300 a year of this hinge eye are wanted, two for each slope mower, where they carry the arms that lift the mowing head. Two 12 mm arm plates, 32 mm apart, lie symmetrically about the eye's middle and end 44 mm behind its axis. A fixed 25 mm pin passes through, held in two chassis walls 80 mm apart. Two dry bushes, 25 × 28 × 30, run on the pin. The arms swing through 52.5 degrees under up to 35 kN a side, in dirt.

The eye should use nearly all the room between the walls, because that spreads the bushes and keeps the arm from tilting. At 78 mm long it leaves 1 mm at each end. With a bush at each end, the pressure is 35,000 / (2 × 30 × 25) = 23 MPa, which a dry bush bears easily.

It is a plain ring turned from S355, which welds well to the arm plates. The outside is 56 mm, leaving 16 mm of plate behind it. It passes through both plates and stands out 11 mm beyond each, with room for a fillet weld.

Welding would pull a finished bore out of round. The ring therefore goes in with metal to spare, and the 28 mm bore is finished afterwards. Its 14 mm wall keeps it stiff, and chamfers lead the bushes in.

CAD program (build123d, mm):

```python
"""Pivot boss, with its bore as finished after welding. It stands on z = 0 with its axis along z, so the middle between the arm plates is at z = 39."""

import math
from build123d import *

LIFT_RAM = dict(bore=50, rod=30, stroke=200, closed=405, pin=25, base=22, gland=73, grams=(3833, 2712))
PIVOT_PIN = LIFT_RAM["pin"]
PIVOT_BOSS_D = 56
PIVOT_BOSS_L = 78
PIVOT_BUSH_D = PIVOT_PIN + 3


def outline(points, r=0, mode=Mode.ADD):
    """A closed outline in the open sketch. Corners are rounded by r or by their own third number; a negative one is a chamfer."""
    corners = []
    for k, point in enumerate(points):
        here, size = Vector(*point[:2]), point[2] if len(point) > 2 else r
        back, on = ((Vector(*points[(k + step) % len(points)][:2]) - here).normalized() for step in (-1, 1))
        half = math.radians(back.get_angle(on)) / 2
        leg = size / math.tan(half) if size > 0 else -size
        crown = here + (back + on).normalized() * (size / math.sin(half) - size) if size > 0 else None
        corners.append((here + back * leg, crown, here + on * leg))
    edges = []
    for (start, crown, end), following in zip(corners, corners[1:] + corners[:1]):
        if crown is not None:
            edges.append(Edge.make_three_point_arc(start, crown, end))
        elif (end - start).length > 1e-6:
            edges.append(Edge.make_line(start, end))
        if (following[0] - end).length > 1e-6:
            edges.append(Edge.make_line(end, following[0]))
    add(Face(Wire(edges)), mode=mode)


def turned(profile):
    """A piece turned about z; the profile is (radius, z)."""
    with BuildPart() as piece:
        with BuildSketch(Plane.XZ):
            outline(profile)
        revolve(axis=Axis.Z)
    return piece.part


spare = 0

r = PIVOT_BUSH_D / 2 - spare

result = turned([(r, 0, -0.6 - spare), (PIVOT_BOSS_D / 2, 0, -1), (PIVOT_BOSS_D / 2, PIVOT_BOSS_L, -1), (r, PIVOT_BOSS_L, -0.6 - spare)])
```
